This is the moving piece of a shut-off valve that keeps air in a parked robot tool. A stem on the robot pushes it open; a spring shuts it.

Datum: the valve's axis and the stainless seat's top rim, z in the opening direction.

- Seat: bore 8.2 mm from z = −1.5 down to −17. Its rubber bead, 9.8 mm in diameter, stands 0.3 mm proud inside a steel rim from 11 to 12.6 mm.
- The robot's stem meets it at z = −17 and lifts it 4 mm.
- Spring: 12 mm outside, 10 mm inside, its upper end fixed at z = 16, 14 mm long when shut, 7 mm solid; 9 N shut, 17 N open.
- Lift must end at 5.5 mm, on a fixed face at z = 16.
- Chamber round it: 17 mm.
- Air passage: at least that of a 5 mm bore, 20 mm².
- 7 bar behind it when shut, 53 N.
- 500,000 strokes in wet air; 800 a year.

Brass slides on stainless steel without seizing and turns quickly. Guide and sealing face are cut in one chucking, so the face is square to the bore it runs in.

The guide is 8.1 mm in diameter and 17 mm long, over twice its width, which keeps the head from tipping. Air has to pass along it, so three flutes of 3 mm radius are milled on a 4.2 mm radius. They leave 34 mm², against 20 mm² needed, with webs 1.3 mm thick at the narrowest.

The head is 12.5 mm across and 2 mm thick. It covers the bead and stops on the steel rim. On its back a 9.6 mm boss centres the spring.

A 5 mm stem ends at z = 10.5, so it meets the fixed face after 5.5 mm of lift. The spring is then 8.5 mm long, 1.5 mm short of solid.

CAD program (CadQuery, mm):

```python
"""Poppet. z = 0 is the flat face that closes on the seal."""

import cadquery as cq

LEAD = 0.3  # chamfer on the stem's tip
EDGE = 0.5  # chamfers on the guide's end and on the boss
AIR_H = 30
CAP_L = 9
CAP_POCKET_DEPTH = 2
INSERT_HEX = 4
NOSE_L = 6
SEAT_Z = 7
VALVE_BORE = 8.2
POPPET_D, POPPET_T, POPPET_PLAY, LOCATOR_D, LOCATOR_H, STEM_D = 12.5, 2, 0.1, 9.6, 2, 5
FLUTES, FLUTE_D, FLUTE_R, FLUTE_END = 3, 6, 4.2, 0.5  # 34 mm2 between the wings that guide it in the seat's bore
LIFT = 5.5
SPRING_Z = SEAT_Z + POPPET_T
SPRING_L = AIR_H - CAP_L + CAP_POCKET_DEPTH - SPRING_Z
STEM_L = SPRING_L - LIFT
GUIDE_L = SEAT_Z + INSERT_HEX + NOSE_L


def turned(points):
    """A turned piece, from the (radius, z) corners of its half section."""
    return cq.Workplane("XZ").polyline(points).close().revolve(360, (0, 0), (0, 1))


head, guide, locator, stem = POPPET_D / 2, (VALVE_BORE - POPPET_PLAY) / 2, LOCATOR_D / 2, STEM_D / 2
step, top = POPPET_T + LOCATOR_H, POPPET_T + STEM_L
poppet = turned([
    (0, -GUIDE_L), (guide - EDGE, -GUIDE_L), (guide, EDGE - GUIDE_L), (guide, 0), (head, 0), (head, POPPET_T), (locator, POPPET_T),
    (locator, step - EDGE), (locator - EDGE, step), (stem, step), (stem, top - LEAD), (stem - LEAD, top), (0, top)])
flutes = (
    cq.Workplane("XY", origin=(0, 0, -FLUTE_END))
    .polarArray(FLUTE_R, 0, 360, FLUTES)
    .circle(FLUTE_D / 2)
    .extrude(-GUIDE_L)
)

result = poppet.cut(flutes)
```
